Design the plate that fixes a small robot arm to a coffee counter. Take the arm's upright axis as datum. Its Ø128 foot is held by four M6 bolts on a 110 mm circle at 45°, and located by two 5 mm dowels at y = ±58 mm. The counter has M6 threads at x = ±95, y = ±118 mm. A 7 mm supply cable with a 19 mm plug goes down into the counter at x = 130 mm. The arm can tip the plate with 160 N m in any direction. Keep within 320 × 320 mm of counter; coffee and cleaning water reach the plate. Foot bolts are put in from above, and 600 plates are needed a year.

The plate has to spread a tipping moment, hold threads and stay low, so it is flat 6 mm S235, laser cut. The worst case is tipping over a diagonal, where one foot bolt works against the opposite one, 110 mm away: 160 / 0.11 = 1.5 kN. Six millimetres of M6 thread in steel bears several times that, so no nuts are needed under the plate. The counter bolts stand 190 and 236 mm apart and see at most about 540 N each.

The outline is 280 × 290 mm with R20 corners. It reaches 160 mm on the cable's side and 120 mm on the other, because the cable slot lies at 130 mm. The slot is 62 × 24 mm and lets the 19 mm plug through. Left open round the 7 mm cable, it would let coffee and cleaning water run down into the counter. So a split rubber grommet, moulded to order, closes round the cable once the plug is through, and is pressed in from above. It fills the 62 × 24 mm and has a lip on the plate's upper face only, as the plate lies flat on the counter. The plug's axis lies just 13 mm over the plate, so an upright hole would bend the cable to a radius of 13 mm at most, under twice its diameter. The grommet's 7 mm hole therefore leans 30° from upright, away from the foot on its way down, which doubles that radius. It crosses the middle of the plate's thickness at x = 134 mm, and leaves 2 mm of rubber at the slot's edge. Dowel holes are reamed and the foot's threads tapped in a jig, so that they keep their places to each other. Outline and slot are chamfered 0.5 mm on both faces, since powder coating thins on sharp edges. Every hole has a bolt or a dowel in it. A spare one would collect coffee and let it creep under the plate, so there are none.

The part in CadQuery (millimetres):

```python
"""Mounting plate."""

import math
import cadquery as cq

LEAD, EDGE = 0.5, 0.3  # lead-in chamfer, broken edge
CLEAR = {2.5: 2.9, 3: 3.4, 4: 4.5, 6: 6.6, 8: 9}
FOOT_CIRCLE = 55
FOOT_ANGLES = (45, 135, 225, 315)
FOOT_DOWEL, FOOT_DOWEL_CIRCLE, FOOT_DOWEL_ANGLES = (5, 10), 58, (90, 270)
BASE_X = (-120, 160)
BASE_W = 290
BASE_T = 6
BASE_CORNER = 20
BASE_BOLTS = [(x, y) for x in (-95, 95) for y in (-118, 118)]
CABLE_SLOT_X, CABLE_SLOT = 130, (62, 24)  # lets the plug through; a split grommet closes it round the cable


def on_face(r, angles):
    """Places on a bolt circle."""
    return [(r * math.cos(math.radians(a)), r * math.sin(math.radians(a))) for a in angles]


plate = (
    cq.Workplane("XY", origin=(sum(BASE_X) / 2, 0, 0))
    .box(BASE_X[1] - BASE_X[0], BASE_W, BASE_T, centered=(True, True, False))
    .edges("|Z").fillet(BASE_CORNER)
    .faces(">Z").workplane(origin=(0, 0, 0))
    .pushPoints([(CABLE_SLOT_X, 0)]).slot2D(*CABLE_SLOT, 90).cutThruAll()
    .faces("|Z").edges().chamfer(LEAD)
)

result = (
    plate.faces(">Z").workplane(origin=(0, 0, 0))
    .pushPoints(BASE_BOLTS).hole(CLEAR[6])
    # foot bolts
    .pushPoints(on_face(FOOT_CIRCLE, FOOT_ANGLES)).hole(6)
    # dowel
    .pushPoints(on_face(FOOT_DOWEL_CIRCLE, FOOT_DOWEL_ANGLES))
    .cskHole(FOOT_DOWEL[0], FOOT_DOWEL[0] + 2 * EDGE, 90)
)
```
